The pilot's camera sits in the nose of a fast quadcopter. It needs a holder that lets the pilot tilt it by hand and then keeps the angle through vibration, with no tool and no loosening of screws.

The camera's body is 19 mm wide and 15 mm deep, weighs 8 g with its lens, and has an M2 thread 4.5 mm deep in the middle of each side. The nose offers two M2 threads, 42 mm apart, in faces that look toward the tail. The tilt axis lies 19.1 mm ahead of those faces, midway between the threads and parallel to the line through them.

Tilt must run from the nose's axis to at least 40° to one side, and stop before the lens hits the shell, which is clear from -6° to 48°. Annual need: 300.

Friction must hold the tilt, yet plain plastic cheeks would grip only as long as their screws stay tight. So each cheek has a groove, 0.8 mm deep, for a 6 x 1 mm O-ring. The side screws draw the cheeks onto the camera and squeeze the rings by 20 %. How well this grips in vibration has to be tested.

The holder is a fork, printed in ASA on its foot. Foot and cheeks are 2.4 mm thick and 12 mm wide, thin enough for the cheeks to flex inward, with 1.5 mm fillets at their roots. An M2 x 6 screw through washer and cheek enters the camera by 3.3 mm of its 4.5.

A 4 mm pin on each cheek stands behind the camera, in the middle of its swing. The camera's flat back meets the pins at -6° and at 48°, so the same pins end the tilt both ways.

The part in CadQuery (millimetres):

```python
"""Camera cradle. A fork whose cheeks the camera's side screws draw in; an O-ring in each cheek keeps the tilt by friction.

z = 0 is the foot's tail side, and z points ahead; the nose's threaded faces meet the foot at z = 2.4.
CAMERA_Z and CRADLE_Z are heights in the standing aircraft; only their difference counts here."""

import math
import cadquery as cq

CAMERA_Z = 409.5
CAMERA_LEAST, CAMERA_MOST, STOP_PIN, STOP_PIN_L = -6, 48, 4, 3
CAMERA_W = 19
CAMERA_DEEP = 15
FRICTION_RING = 6
CRADLE_Z = 388
CRADLE_T = 2.4
CRADLE_W = 12
CRADLE_SCREW = 21
M2_CLEAR = 2.4
CORD, SQUEEZED, GROOVE_W = 1, 0.8, 1.3

foot = (
    cq.Workplane("XY")
    .slot2D(2 * CRADLE_SCREW + CRADLE_W, CRADLE_W)
    .pushPoints([(CRADLE_SCREW, 0), (-CRADLE_SCREW, 0)])
    .circle(M2_CLEAR / 2)
    .extrude(CRADLE_T)
)
pivot = CAMERA_Z - CRADLE_Z
cheek = (
    cq.Workplane("YZ")
    .workplane(offset=CAMERA_W / 2)
    .moveTo(-CRADLE_W / 2, 0)
    .lineTo(CRADLE_W / 2, 0)
    .lineTo(CRADLE_W / 2, pivot)
    .threePointArc((0, pivot + CRADLE_W / 2), (-CRADLE_W / 2, pivot))
    .close()
    .moveTo(0, pivot)
    .circle(M2_CLEAR / 2)
    .extrude(CRADLE_T)
)
cradle = (
    foot.union(cheek)
    .union(cheek.mirror("YZ"))
    .edges("|Y")
    .filter(lambda e: abs(e.Center().z - CRADLE_T) < 0.01)
    .fillet(1.5)
)
groove = (
    cq.Workplane("YZ")
    .workplane(offset=CAMERA_W / 2)
    .moveTo(0, pivot)
    .circle((FRICTION_RING + CORD + GROOVE_W) / 2)
    .circle((FRICTION_RING + CORD - GROOVE_W) / 2)
    .extrude(SQUEEZED)
)
cradle = cradle.cut(groove).cut(groove.mirror("YZ"))
# Two pins behind the camera end its tilt both ways
middle, swing = math.radians(CAMERA_MOST + CAMERA_LEAST) / 2, math.radians(CAMERA_MOST - CAMERA_LEAST) / 2
reach = (CAMERA_DEEP + STOP_PIN) / 2 / math.cos(swing)
pin = (
    cq.Workplane("YZ")
    .workplane(offset=CAMERA_W / 2 - STOP_PIN_L)
    .moveTo(reach * math.sin(middle), pivot - reach * math.cos(middle))
    .circle(STOP_PIN / 2)
    .extrude(STOP_PIN_L)
)
cradle = cradle.union(pin).union(pin.mirror("YZ"))

result = cradle
```
